The tail of our aircraft has an upright red light strip. Its printed nylon housing and the LED board are settled; the window that closes it is not.

The housing's seat is 13.2 × 176.2 mm with 1.2 mm corner radii, and lies 3 mm below the rim. Inside it the light opening is 11 × 172 mm, which leaves a ledge of 1.1 mm along the sides and 2.1 mm at the ends. The face of the board with its red LEDs is 8 mm below the ledge.

The window should end level with the rim, colour the strip red even when it is off, and keep rain out. It carries no load beyond wiping and the odd knock. Sunlight falls on it all day. One per aircraft, 100 a year.

For 100 windows a year a mould wouldn't pay, and the shape is flat, so I cut it by laser from red-tinted acrylic sheet. Acrylic stands sunlight well, and the laser leaves a clean edge on it. The tint colours the strip when it is dark and passes the LEDs' red.

Sheet of 3 mm fills the seat to the rim, so no step collects dirt or catches a cloth. The outline is 12.8 × 175.8 mm. That leaves 0.2 mm all round for the printed seat's scatter and for adhesive. The corners repeat the seat's 1.2 mm radius.

The window is bonded to the ledge. Even pushed fully to one side it still covers 0.7 mm of the ledge on the other, so the joint stays closed. There are no screw holes, which would need more width than the ledge has.

The model, in CadQuery:

```python
"""Strip lens."""

import cadquery as cq

STRIP_FROM = 398
STRIP_TO = 578
STRIP_W = 16
STRIP_L = STRIP_TO - STRIP_FROM
LENS = 3

result = (
    cq.Workplane("XY")
    .rect(STRIP_W - 3.2, STRIP_L - 4.2)
    .extrude(LENS)
    .edges("|Z")
    .fillet(1.2)
)
```
